- One of two parallel links that keep a gripper's finger straight as it opens.
- Datum: the fixed pivot's axis (z), at mid-width; the link lies along x.
- Fixed pivot: a 14.04 mm pin that must turn with the link. It runs in two plates whose inner faces are at z = ±35.
- Finger pivot: an 8 mm pin, 45 mm long, at x = 55, fixed in the link. The finger turns on it with a tongue 19.6 mm wide, centred on z = 0, which reaches back to about x = 35 as it swings.
- Its parallel neighbour is 34 mm away, with a hub of 14 mm radius.
- Swings ±30°. Load: up to 5 kN of compression along the link.
- Seawater and grit.
- Four a year.

Both ends are pivots, so grip force only pushes along the link. What matters is that the finger does not rock sideways, which calls for width at both pins.

I mill it from 6061-T6 bar. At the fixed pivot the hub is 68 mm wide, 1 mm short of each plate, and bored 14 mm so that the pin is a press fit. Towards the finger it narrows to 48 mm.

A 20 mm slot from x = 30 makes a fork round the tongue, with 0.2 mm each side. Its floor is clear of the swinging tongue. The fork's legs are 14 mm thick, with reamed 7.98 mm holes that grip the pin.

The link is 22 mm deep with round ends, so it passes its neighbour. At 5 kN the pin bears on the legs with 5,000 / (8 × 25) = 25 MPa.

The part in build123d (millimetres):

```python
"""Outer link."""

import math
from build123d import *

PALM_H = 35
LINK_L = 55
PIN_D = 8
PIVOT_D = 14
TIGHT_PIN = PIN_D - 0.02
WAYS = {"+x": (1, 0, 0), "-x": (-1, 0, 0), "+y": (0, 1, 0), "-y": (0, -1, 0), "+z": (0, 0, 1), "-z": (0, 0, -1)}
FACING = {"+x": Rot(0, 90, 0), "-x": Rot(0, -90, 0), "+y": Rot(-90, 0, 0), "-y": Rot(90, 0, 0), "+z": Rot(0, 0, 0), "-z": Rot(180, 0, 0)}
BELOW = (Align.CENTER, Align.CENTER, Align.MAX)
CENTRE = [(0, 0)]


def spots(way, level, points=CENTRE):
    """Places on the face that looks that way, each with z out of the face; points give the other two coordinates."""
    k = "xyz".index(way[1])
    return [Pos(*p[:k], level, *p[k:]) * FACING[way] for p in points]


def across(axis, level):
    return {"x": Plane.YZ.offset(level), "y": Plane.XZ.offset(-level), "z": Plane.XY.offset(level)}[axis]


def rect(u0, u1, v0, v1, r=0):
    return [(u0, v0, r), (u1, v0, r), (u1, v1, r), (u0, v1, r)]


def rounded_path(corners, closed=True):
    """Lines through the corners (u, v) or (u, v, radius), with an arc at each that has a radius."""
    points, stops = [Vector(*c[:2]) for c in corners], []
    for k, (p, c) in enumerate(zip(points, corners)):
        if len(c) < 3 or not c[2]:
            stops.append([p])
            continue
        a, b = (points[k - 1] - p).normalized(), (points[(k + 1) % len(points)] - p).normalized()
        half = math.acos(a.dot(b)) / 2
        stops.append([p + a * c[2] / math.tan(half), p + (a + b).normalized() * c[2] * (1 / math.sin(half) - 1), p + b * c[2] / math.tan(half)])
    edges = []
    for k, stop in enumerate(stops):
        if len(stop) == 3:
            edges.append(Edge.make_three_point_arc(*stop))
        following = stops[(k + 1) % len(stops)][0]
        if (closed or k + 1 < len(stops)) and (following - stop[-1]).length > 1e-6:
            edges.append(Edge.make_line(stop[-1], following))
    return Wire(edges)


def outline(corners):
    return Face(rounded_path(corners))


def pad(axis, low, high, corners, mode=Mode.ADD):
    with BuildSketch(across(axis, low)) as section:
        add(outline(corners))
    extrude(section.sketch, high - low, dir=WAYS["+" + axis], mode=mode)


def pocket(axis, low, high, corners):
    pad(axis, low, high, corners, Mode.SUBTRACT)


def drilled(places, d, depth):
    with Locations(*places):
        Cylinder(d / 2, depth, align=BELOW, mode=Mode.SUBTRACT)


with BuildPart() as link:
    pad("z", -24, 24, rect(-11, LINK_L + 11, -11, 11, 11))
    pad("z", 1 - PALM_H, PALM_H - 1, [(-11, -11, 11), (22, -11), (22, 11), (-11, 11, 11)])
    pocket("y", -11, 11, rect(LINK_L - 25, LINK_L + 20, -10, 10, 5))
    drilled(spots("+z", PALM_H), PIVOT_D, 2 * PALM_H)
    drilled(spots("+z", 24, [(LINK_L, 0)]), TIGHT_PIN, 48)

result = link.part
```
